The live conductor of a coaxial vacuum feedthrough runs from an SMB jack to a push-on contact in the vacuum. Depths are from the jack's mouth.

**Plug end:** contact 0.48 to 0.53 mm across, its tip no nearer the mouth than 0.43, and at full diameter from 2.08 at the latest. The plug's socket has to open over it.

**Ceramic tube:** front face at 3.4, guide hole 0.55 across to 3.9, then a 90° cone opening to a 1 mm bore that ends at 12.2. The pin drops in from the vacuum end and must stop on that cone.

**Metal cap:** 0.85 mm hole from 12.2 to 13.7, gas-tight to the pin. The cap expands at 5.3 ppm/K.

**Vacuum contact:** takes 0.79 mm, and needs 5 to 8 mm of pin beyond 14.5.

Loads are 11 N along the pin and 1 N sideways at its tip, with 1.4 A. It passes an 820 °C furnace run and 450 °C bakes. 2,000 a year.

Matching the cap's 5.3 ppm/K points to Kovar. Drawn wire of 0.79 mm already fits the vacuum contact and leaves a 0.03 braze gap each side in the cap, so only the ends are turned. The pin is then nickel plated.

The contact is 0.5 mm across and 2.77 long, with its tip at 1.25. A taper from 0.25 to 0.5 over the first 0.5 mm opens the plug's socket, so full diameter starts at 1.75. The step up to wire size lands on the ceramic's cone at 4.02 and stops the pin; a 0.1 radius eases the stress at its root.

Sideways and axial load at the guide hole give 2.15 / 0.0123 + 11 / 0.196 = 231 MPa, below the annealed alloy's yield of roughly 300.

The tail ends at 21, which is 6.5 beyond 14.5, with a 0.2 radius for threading parts on. Resistance is about 25 milliohms, so 1.4 A loses 0.049 W.

CAD program (OpenSCAD, mm):

```openscad
// Centre pin, tail up. Its tip is at z = 0, which lies TIP_DEPTH behind the jack's mouth.

$fn = 96;

REFERENCE = 3.4;  // depth of the ceramic tube's front face from the jack's mouth
CONTACT_D = 0.5;
ROOT_R = 0.1;
TIP_DEPTH = 1.25;
TIP_D = 0.25;  // taper that opens the plug's socket
TIP_L = 0.5;
SHELL_L = 14.5;
PIN_D = 0.79;
TAIL_L = 6.5;
TAIL_R = 0.2;
PIN_L = SHELL_L + TAIL_L - TIP_DEPTH;
GUIDE_D = 0.55;
GUIDE_L = 0.5;
POINT_AT = GUIDE_L - GUIDE_D / 2;  // the bore ends in a 90 degree point that leads the contact in
CONTACT_L = REFERENCE + POINT_AT + PIN_D / 2 - TIP_DEPTH;

// Points of a quarter circle about c, from angle a to angle b.
function quarter(c, r, a, b) =
    let (n = $fn / 4)
    [for (i = [0:n]) let (t = a + (b - a) * i / n) c + r * [cos(t), sin(t)]];

module pin() {
    rotate_extrude()
        polygon(concat(
            [[0, 0], [TIP_D / 2, 0], [CONTACT_D / 2, TIP_L]],
            quarter([CONTACT_D / 2 + ROOT_R, CONTACT_L - ROOT_R], ROOT_R, 180, 90),
            [[PIN_D / 2, CONTACT_L]],
            quarter([PIN_D / 2 - TAIL_R, PIN_L - TAIL_R], TAIL_R, 0, 90),
            [[0, PIN_L]]
        ));
}

pin();
```
